Needed: 400 pinions a year for the shaft end of a 6.9 kW servomotor, driving the first stage of a gearbox at 3480 rpm. Rated torque is 19 N m, reversing; a jam brings 93 N m.

The mating wheel has 30 teeth, normal module 2 and a left-hand helix of 15.2 degrees, at 57 mm centres. The reduction is 1.2. The wheel is 19 mm wide.

From the shaft's shoulder, the seat runs forward at 25.04 mm diameter. A circlip holds the front, its groove placed for a gear 21 mm long. The key is 8 × 7 × 18, sunk 4 mm and centred on the gear. The pinion enters the gearbox with the motor, through a 101 mm bore, and is eased into mesh by turning. Play should be about 0.18 mm. Flanks are ground outside.

The wheel's 30 teeth and the reduction give 25 teeth here, with a right-hand helix of 15.2 degrees. The helix fills the centre distance: 2 × 55 / 2 / cos 15.2° = 57 mm.

Torque reverses and the speed is high, so the teeth need a hard skin over a tough core. I take 16MnCr5, hobbed and case-hardened, then ground in the bore and on the flanks. In a jam each flank sees 93 / 0.0259 = 3.6 kN.

The gear is 55.8 across and passes the 101 mm bore freely. Its 21 mm length fills the space from shoulder to circlip and covers the wheel's 19. The bore is 25, a press fit of 0.04 with a keyway; 7.1 mm of steel remains outside the keyway's corners. Chamfers of 0.8 on the rims help the teeth find their gaps as the motor goes on.

The part in FreeCAD (millimetres):

```python
"""Motor pinion. Its front face, at the circlip, lies on z = 0; the shaft's shoulder is at z = 21."""

import math
import FreeCAD as App
import Part
from FreeCAD import Vector

MOTOR_Z = 122
LAY_Z = 65
FIRST_TEETH, FIRST_MODULE, FIRST_CENTRES = (25, 30), 2, MOTOR_Z - LAY_Z
PRESSURE_ANGLE = 20
FIRST_BACKLASH = 0.09
FIRST_HELIX = math.degrees(math.acos(FIRST_MODULE * sum(FIRST_TEETH) / 2 / FIRST_CENTRES))
LEAD = 0.8  # lead-in chamfer
GEAR_KEY = (8, 7, 18, 4)
KEY_ROOM = 0.3
GEAR_BORE = 25
MOTOR_PINION_W = 21
SEAM = 6.3  # puts the blank's seam in the keyway and, at both end faces, in a tooth gap


def tan(degrees):
    return math.tan(math.radians(degrees))


def polar(radius, degrees):
    return Vector(radius * math.cos(math.radians(degrees)), radius * math.sin(math.radians(degrees)), 0)


def turned(profile):
    """The solid of an outline of (radius, z) points, revolved about z."""
    points = [Vector(r, 0, z) for r, z in profile]
    face = Part.Face(Part.makePolygon(points + points[:1]))
    return face.revolve(Vector(0, 0, 0), Vector(0, 0, 1), 360)


def sleeve_profile(bore, outside, z0, z1, edge=LEAD, lead=LEAD):
    """A ring with its four edges chamfered, as (outside, inside), both rising."""
    r, s = bore / 2, outside / 2
    return [(s - edge, z0), (s, z0 + edge), (s, z1 - edge), (s - edge, z1)], [(r + lead, z0), (r, z0 + lead), (r, z1 - lead), (r + lead, z1)]


def hollow(outside, inside):
    return turned(outside + inside[::-1])


def keyway_top(key, bore):
    return bore / 2 + key[1] - key[3] + KEY_ROOM


def keyway(key, bore):
    """The room of a key in a hub along z, on its +x side."""
    return Part.makeBox(keyway_top(key, bore), key[0], 200, Vector(0, -key[0] / 2, -100))


def pitch_radius(module, teeth, helix):
    return module * teeth / 2 / math.cos(math.radians(helix))


def helical_gaps(module, teeth, helix, z0, z1, backlash, shift=0.0):
    """The involute tooth gaps of a helical gear from z0 to z1; a tooth is centred on +x at z0."""
    pitch = pitch_radius(module, teeth, helix)
    angle = math.atan(tan(PRESSURE_ANGLE) / math.cos(math.radians(helix)))
    base, root, tip = pitch * math.cos(angle), pitch + (shift - 1.25) * module, pitch + (shift + 1) * module + 0.8

    def half_gap(r):
        at = math.acos(min(base / r, 1))
        return math.degrees((math.pi / 2 - 2 * shift * tan(PRESSURE_ANGLE)) / teeth + backlash / 2 / pitch + math.tan(at) - at - math.tan(angle) + angle)

    start = max(base, root)
    radii = [start + (tip - start) * (k / 5) ** 1.5 for k in range(6)]
    lead_in = 1  # the gap runs out past both faces
    twist = math.degrees(tan(helix) / pitch)
    middle = 180 / teeth - lead_in * twist

    flanks = []
    for side in (-1, 1):
        curve = Part.BSplineCurve()
        curve.interpolate([polar(r, middle + side * half_gap(r)) for r in radii])
        flanks.append(curve.toShape())
    foot = [polar(r, middle + side * half_gap(start)) for side, r in ((-1, start), (-1, root), (1, root), (1, start))]
    foot = Part.makePolygon(foot if start > root else foot[1:3])
    top = Part.makeLine(*[polar(tip, middle + side * half_gap(tip)) for side in (-1, 1)])
    gap = Part.Wire([flanks[0]] + foot.Edges + [flanks[1], top])

    length = z1 - z0 + 2 * lead_in
    spine = Part.Wire([Part.makeLine(Vector(0, 0, 0), Vector(0, 0, length))])
    guide = Part.Wire(Part.makeHelix(360 / twist, length, 1).Edges)
    sweep = Part.BRepOffsetAPI.MakePipeShell(spine)
    sweep.setAuxiliarySpine(guide, True, 0)
    sweep.add(gap)
    sweep.build()
    sweep.makeSolid()
    one = sweep.shape().translated(Vector(0, 0, z0 - lead_in))
    return [one.rotated(Vector(0, 0, 0), Vector(0, 0, 1), 360 * k / teeth) for k in range(teeth)]


def motor_pinion_profile():
    return sleeve_profile(GEAR_BORE, 2 * (pitch_radius(FIRST_MODULE, FIRST_TEETH[0], FIRST_HELIX) + FIRST_MODULE), 0, MOTOR_PINION_W)


gear = hollow(*motor_pinion_profile()).rotated(Vector(0, 0, 0), Vector(0, 0, 1), SEAM)
gear = gear.cut(keyway(GEAR_KEY, GEAR_BORE))
gear = gear.cut(helical_gaps(FIRST_MODULE, FIRST_TEETH[0], FIRST_HELIX, 0, MOTOR_PINION_W, FIRST_BACKLASH))

result = gear.removeSplitter()
Part.show(result)
```
